On a roller lane, a robot fills trays without looking, so each tray must lie within 2 mm across the lane. Trays come from either end, one pushed in by hand. This part guides them against the opposite side.

- The lane is 490 mm wide between two upright steel guides, 3 mm thick. Trays are 400 mm across and 300 mm along.
- Datum: the middle of the held tray. The guide has 5.5 mm holes at -200, 0 and +200 mm, 22 mm above the rollers.
- A light beam crosses the lane 421 mm from the datum, through a notch 30 mm wide; keep clear of it. On the right-hand lane it lies on the other side.
- Side force up to 50 N. Plastic trays must not be scraped.
- 24 a year.

To leave 1.5 mm of play, the strip must fill 490 - 400 - 1.5 = 88.5 mm. It keeps that width over 340 mm, 20 mm more than the tray at each end. From there it tapers over 220 mm to a 5 mm tip, about 21°, so a tray that comes in crooked slides across and doesn't catch.

The whole is 780 mm long and ends 16 mm short of the beam's notch. Both ends are the same, so one part fits left and right lanes.

Acetal slides well on plastic trays and needs no coating. It is laser-cut from 12 mm sheet, which leaves room for M5 threads, 15 mm deep, in the back edge. The screws come through the guide from outside, and no head faces the tray.

The part in build123d (millimetres):

```python
"""Side strip. On a lane's front guide, it steers a tray from either end against the rear guide: every place in the tray is then known within 2."""

from collections import namedtuple
from build123d import *

PITCH = {2.5: 0.45, 3: 0.5, 4: 0.7, 5: 0.8, 6: 1.0, 8: 1.25, 10: 1.5, 12: 1.75}
TAP_DRILL = {2.5: 2.05, 3: 2.5, 4: 3.3, 5: 4.2, 6: 5.0, 8: 6.8, 10: 8.5, 12: 10.2}
TAP_RUN_OUT = 3  # pitches of drilled hole under a blind thread
POINT = 0.3  # a 118 degree drill point, in diameters
DOWEL_LEAD_IN = 0.3
REAMING = 0.2  # left in a drilled hole, on the diameter; 0.5 where drills come in halves
X, Y, Z = Vector(1, 0, 0), Vector(0, 1, 0), Vector(0, 0, 1)
TRAY_L = 300
TRAY_W = 400
DECK_W = 490
TRAY_PLAY = 1.5
STRIP_W = DECK_W - TRAY_W - TRAY_PLAY
STRIP_L = TRAY_L + 40
STRIP_LEAD_IN = 220
STRIP_T = 12
STRIP_SCREWS = (-200, 0, 200)
LEAD_IN = 0.5


def at(point, z=Z, x=None):
    """A place at point, with its z along z and its x along x."""
    z = Vector(z)
    return Plane(origin=point, z_dir=z, x_dir=x if x is not None else (Y if abs(z.X) > 0.9 else X)).location


def spun(profile):
    """The solid that a profile of (radius, z) sweeps about Z."""
    points = [(r, 0, z) for k, (r, z) in enumerate(profile) if (r, z) != profile[k - 1]]
    return Solid.revolve(Face(Wire.make_polygon(points)), 360, Axis.Z)


def turn(profile, place=Location(), mode=Mode.ADD):
    """Revolves a profile of (radius, z) into the part that is being built."""
    add(spun(profile).moved(place), mode=mode)


def block(x0, x1, y0, y1, z0, z1, r=0, mode=Mode.ADD, place=Location()):
    """A block between six faces, with its upright edges rounded by r."""
    with BuildSketch(Plane.XY.offset(z0)) as plan:
        with Locations(((x0 + x1) / 2, (y0 + y1) / 2)):
            RectangleRounded(abs(x1 - x0), abs(y1 - y0), r) if r else Rectangle(abs(x1 - x0), abs(y1 - y0))
    extrude(plan.sketch.moved(place), z1 - z0, mode=mode)


def drill(place, spots, d, depth, blind=False):
    """Holes at spots of a place's xy plane, down its z."""
    cutter = spun([(0, -depth - POINT * d * blind), (d / 2, -depth), (d / 2, 0), (0, 0)])
    add([cutter.moved(place * Pos(*spot)) for spot in spots], mode=Mode.SUBTRACT)


def tap(place, spots, m, depth):
    """Blind threads, plain at their major diameter, with the tap drill's run-out under them."""
    core, floor = TAP_DRILL[m], depth + TAP_RUN_OUT * PITCH[m]
    cutter = spun([(0, -floor - POINT * core), (core / 2, -floor), (core / 2, -depth), (m / 2, -depth), (m / 2, 0), (0, 0)])
    add([cutter.moved(place * Pos(*spot)) for spot in spots], mode=Mode.SUBTRACT)


def reaming_drill(d):
    return round(d) - (REAMING if d < 13 else 0.5)


def reaming_depth(depth, through):
    """How deep the drill goes before the reamer."""
    return depth + (1 if through else 0.5)


def ream(place, spots, d, depth, through, lead_in):
    core, c, floor = reaming_drill(d), DOWEL_LEAD_IN * lead_in, reaming_depth(depth, through)
    bottom = [(0, -floor), (d / 2, -floor)] if through else [(0, -floor - POINT * core), (core / 2, -floor), (d / 2, -floor)]
    cutter = spun([*bottom, (d / 2, -c), (d / 2 + c, 0), (0, 0)])
    add([cutter.moved(place * Pos(*spot)) for spot in spots], mode=Mode.SUBTRACT)


Flat = namedtuple("Flat", "name place box rise")  # box: x0, x1, y0, y1; rise: how much may stand over it
Bore = namedtuple("Bore", "name place d depth cored lead_in rise", defaults=(0, True, 0))
Window = namedtuple("Window", "name place size r depth")
Holes = namedtuple("Holes", "name place spots d depth rise floor", defaults=(0, False))  # floor: flat-bottomed
Taps = namedtuple("Taps", "name place spots m depth through", defaults=(False,))
Reams = namedtuple("Reams", "name place spots d depth through lead_in", defaults=(False, True))
Slot = namedtuple("Slot", "name place length width depth through")  # along x; a blind one has a lead-in


def machine(features):
    """Cuts machined features into the part that is being built."""
    for f in features:
        if isinstance(f, Flat):
            block(*f.box, 0, f.rise, 0, Mode.SUBTRACT, f.place)
        elif isinstance(f, Bore):
            r, c = f.d / 2, LEAD_IN * f.lead_in
            turn([(0, -f.depth), (r, -f.depth), (r, -c), (r + c, 0), (r + c, f.rise), (0, f.rise)], f.place, Mode.SUBTRACT)
        elif isinstance(f, Window):
            block(-f.size[0] / 2, f.size[0] / 2, -f.size[1] / 2, f.size[1] / 2, -f.depth, 0, f.r, Mode.SUBTRACT, f.place)
        elif isinstance(f, Holes):
            drill(f.place * Pos(0, 0, f.rise), f.spots, f.d, f.depth + f.rise)
        elif isinstance(f, Reams):
            ream(*f[1:])
        elif isinstance(f, Slot):
            with BuildSketch() as outline:
                SlotOverall(f.length, f.width)
            extrude(outline.sketch.moved(f.place), -f.depth - f.through, mode=Mode.SUBTRACT)
            if not f.through:
                with BuildSketch() as mouth:
                    SlotOverall(f.length + 2 * DOWEL_LEAD_IN, f.width + 2 * DOWEL_LEAD_IN)
                extrude(mouth.sketch.moved(f.place * Rot(180, 0, 0)), DOWEL_LEAD_IN, taper=45, mode=Mode.SUBTRACT)
        else:
            drill(f.place, f.spots, f.m, f.depth + 1) if f.through else tap(f.place, f.spots, f.m, f.depth)


STRIP_CUTS = [Taps("guide screws", at((0, 0, STRIP_T / 2), -Y), [(s, 0) for s in STRIP_SCREWS], 5, 15)]

with BuildPart() as strip:
    with BuildSketch():
        half = [(STRIP_L / 2 + STRIP_LEAD_IN, 0), (STRIP_L / 2 + STRIP_LEAD_IN, 5), (STRIP_L / 2, STRIP_W)]
        Polygon(*half, *((-x, y) for x, y in half[::-1]), align=None)
    extrude(amount=STRIP_T)
    machine(STRIP_CUTS)

result = strip.part
```
